- Holds a corner of a competition robot's frame square, where a side rail butts against an end member.
- Both are aluminium tubes, 25.4 wide and 50.8 mm high, with 3 mm walls. Their inner faces meet at 90°.
- Datum: the vertical line where those faces meet, at the tubes' mid-height. Each face has two 5.1 mm holes, 19 mm from the line, 11 above and 11 below.
- Only the inner side of the corner can be reached once the tubes are together.
- Room: a floor sheet lies 25.4 mm below the datum. On the rail, a bearing flange starts 44 mm from the line.
- Load: 360 N pulling the end member off the rail, when the bumper is caught and the wheels slip. Head-on blows pass straight from tube to tube.
- Indoors, dry. Four a year.

The joint needs a right angle that reaches both pairs of holes, so I saw it from stock 6061-T6 angle, 32 x 32 x 3 mm. Four pieces need only a saw cut and a drill jig.

The holes take blind rivets, which set from the one side that can be reached. At 32 mm, each leg leaves 13 mm beyond its holes and stops 12 short of the bearing flange. The length of 44 mm puts 11 mm beyond each hole and stays within the tube's height.

A pull on the end member bends the leg at its heel: 360 N x 16 mm = 5.8 N m on a section of 44 x 3 mm, which is 87 MPa. The alloy yields at about 240.

Both legs are drilled alike, so the piece fits any corner, either way up.

The model, in build123d:

```python
"""Corner cleat."""

from build123d import *

SHEET = 3
ANGLE_LEG, CLEAT_HOLE = 32, 19
RIVET_HOLE = 5.1
CLEAR = {4: 4.5, 5: 5.5, 6: 6.6}
WHEEL_D = 101.6
AXLE_Z = WHEEL_D / 2
CLEAT_L, CLEAT_Z = 44, (AXLE_Z - 11, AXLE_Z + 11)


def angle_piece(legs, length, x_leg_holes, y_leg_holes):
    """Angle along z about 0, its heel on the axis. Holes (diameter, centres) lie at (distance from the heel, z); those for wood screws are countersunk."""
    with BuildPart() as angle:
        with BuildSketch():
            Rectangle(legs[0], SHEET, align=Align.MIN)
            Rectangle(SHEET, legs[1], align=Align.MIN)
        extrude(amount=length / 2, both=True)
        for holes, spot, turn in ((x_leg_holes, lambda out, z: (out, SHEET, z), (-90, 0, 0)),
                                  (y_leg_holes, lambda out, z: (SHEET, out, z), (0, 90, 0))):
            for diameter, centres in holes:
                with Locations(*[Location(spot(*centre), turn) for centre in centres]):
                    if diameter == CLEAR[4]:
                        CounterSinkHole(diameter / 2, 4, SHEET + 1, 90)
                    else:
                        Hole(diameter / 2, SHEET + 1)
    return angle.part


holes = [(RIVET_HOLE, [(CLEAT_HOLE, z - AXLE_Z) for z in CLEAT_Z])]

result = angle_piece((ANGLE_LEG, ANGLE_LEG), CLEAT_L, holes, holes)
```
